- Two observers lie on it for a 12-hour dive, in the cabin of a small submersible.
- Datum: the middle of the aluminium floor's fore end; x aft.
- The floor is 420 wide at x = 0, widens to 840 at x = 350 and stays so.
- Stores stand on the floor from x = 1,667 on.
- Hull rings cut into both sides at x = 380, 730, 1,190 and 1,620: notches 24 long, from 308 off the middle outward.
- Screw heads, 13 across and 8 high, stand up at those same four places, 280 off the middle on each side.
- It must not slide when the boat pitches. One a year.

People lie here for hours on cold sheet metal, so the mat is foam, cut from one sheet and glued down flat.

Plain foam will not do: the cabin is sealed and fed with oxygen, and a burning mat would fill it with poisonous smoke. So the order calls for closed-cell silicone foam, flame-retardant and low-smoke, with a certificate to EN 45545-2, HL3, the railways' rule for flame, smoke and poisonous gas. Common contact glue doesn't hold on silicone: the mat is stuck down with neutral-cure silicone adhesive, which cures and airs before anyone is shut in with it.

It is 20 thick. The screw heads are 8 high, and over each there is a 20 mm hole: the foam lies flat round them, and the heads stay 12 below the surface, where nobody feels them.

The outline follows the floor, with the same taper and the same eight side notches, so the whole width is used and no edge rides up on a ring. The mat ends at x = 1,660, 7 short of the stores. Its corners are rounded to 20.

The model, in CadQuery:

```python
"""Floor mat, of flame-retardant, low-smoke silicone foam. Here x runs forward, and the floor's fore end is at x = 680: the brief's x is 680 less this one. The mat's underside is z = 0."""

import cadquery as cq

PORT, STARBOARD = 1, -1
SIDES = {PORT: "Port", STARBOARD: "Starboard"}
HULL_WALL = 12
HULL_FORE = 330
RING_X = (-2020, -1660, -940, -510, 300)
BULKHEAD_X = -1300
TOWER_X = -50
FLOOR_X = (BULKHEAD_X + 25, 680)
FLOOR_HALF = 420
FLOOR_NOSE = 210
FLOOR_SCREW_Y = 280
FLOOR_RINGS = [x for x in (*RING_X, TOWER_X) if x > BULKHEAD_X]
FLOOR_SCREWS = [(x, side * FLOOR_SCREW_Y) for x in FLOOR_RINGS for side in SIDES]
MAT_AFT, MAT_T = -980, 20


def floor_plan(aft, thickness):
    """The floor's outline from x = aft: it is notched for the rings, and tapers into the bow's cone."""
    half = [(aft, FLOOR_HALF), (HULL_FORE, FLOOR_HALF), (FLOOR_X[1], FLOOR_NOSE)]
    floor = (
        cq.Workplane("XY")
        .polyline([(x, -y) for x, y in half] + half[::-1])
        .close()
        .extrude(thickness)
        .edges("|Z")
        .fillet(20)
    )
    notches = (
        cq.Workplane("XY")
        .pushPoints([(x, side * FLOOR_HALF) for x in FLOOR_RINGS for side in SIDES])
        .rect(HULL_WALL + 12, 2 * (FLOOR_HALF - FLOOR_SCREW_Y - 28))
        .extrude(thickness)
        .edges("|Z")
        .fillet(5)
    )
    return floor.cut(notches)


result = (
    floor_plan(MAT_AFT, MAT_T)
    .faces(">Z")
    .workplane(origin=(0, 0, 0))
    .pushPoints(FLOOR_SCREWS)
    .hole(20)
)
```
